A thin spring comb strips dough from a roller, and this piece backs the comb's foot so that all 48 teeth keep pressing. The foot is 7.5 mm wide and is held from below by M3 screws at ±19.5 and ±58.5 mm from midway between two steel side plates, which are 145 mm apart, 1.5 mm thick and may be pierced; each tooth pushes sideways with about 1.1 N on average, 13 mm above the middle of this piece, after being sprung by 1.4 mm. The 18 mm roller turns above, its axis 13 mm from the middle of this piece, flour and damp dough are about, the second plate is fitted over its end blind, and the yearly need is 80,000.

The teeth push with 48 × 1.1 = 53 N, and at 13 mm that also twists the bar with 0.69 N m. I take S355 strip, 2 mm thick and as wide as the foot. Over 145 mm it bows sideways by about 0.14 mm, and its twist moves the middle tips by another 0.12 mm, both small beside 1.4 mm of spring. Two millimetres also gives the M3 holes four pitches of thread, so no nuts are needed, and leaves 3 mm to the roller.

The twist has to go into the plates, so each end is a flat tenon, 6.5 mm wide, which a close slot keeps from turning. The tenons run through the plates and end in points, which find the slots when the second plate goes on. A taper across their width alone would leave the ends square through the 2 mm thickness, to catch on the slot's edge, so both faces of each point are bevelled too, by 0.5 mm over its 1.5 mm length. The shoulders stop 0.3 mm short of each plate, so the bar never holds the plates apart.

It is pierced, tapped, coined at the points and blanked in one die, then nickel plated against the damp.

The model, in OpenSCAD:

```openscad
// Comb bar.

$fn = 96;

HALF = 72.5;  // to the inner face of a side plate
END_FLOAT = 0.3;  // the bar's play toward each plate, so that it can move with its comb, whose teeth follow the roller's grooves
SHOULDER = HALF - END_FLOAT;
PLATE_T = 1.5;
SCREW_D = 3;
BAR_W = 7.5;
BAR_T = 2;
COMB_SCREWS = 4;
COMB_SCREW_PITCH = 39;
COMB_HOLES = [for (k = [0 : COMB_SCREWS - 1]) (k - (COMB_SCREWS - 1) / 2) * COMB_SCREW_PITCH];
TENON_W = 6.5;
TENON_POINT = 1.5;
TENON_BEVEL = 0.5;  // off each face at the tip, so that the point also finds its slot through the thickness

// The outline of a comb bar, with a pointed tenon at each end.
module bar_outline() {
    quarter = [
        [SHOULDER, BAR_W / 2],
        [SHOULDER, TENON_W / 2],
        [HALF + PLATE_T + END_FLOAT, TENON_W / 2],
        [HALF + PLATE_T + END_FLOAT + TENON_POINT, TENON_W / 4]
    ];
    end = concat(
        [for (p = quarter) [p.x, -p.y]],
        [for (i = [len(quarter) - 1 : -1 : 0]) quarter[i]]
    );
    polygon(concat(end, [for (p = end) -p]));
}

// The bar seen from its long edge, with both faces of each point bevelled.
module bar_side() {
    tenon_end = HALF + PLATE_T + END_FLOAT;
    end = [
        [tenon_end, 0],
        [tenon_end + TENON_POINT, TENON_BEVEL],
        [tenon_end + TENON_POINT, BAR_T - TENON_BEVEL],
        [tenon_end, BAR_T]
    ];
    polygon(concat(end, [for (p = end) [-p.x, BAR_T - p.y]]));
}

intersection() {
    linear_extrude(height = BAR_T)
        difference() {
            bar_outline();
            for (x = COMB_HOLES)
                translate([x, 0])
                    circle(d = SCREW_D);
        }
    rotate([90, 0, 0])
        linear_extrude(height = 2 * BAR_W, center = true)
            bar_side();
}
```
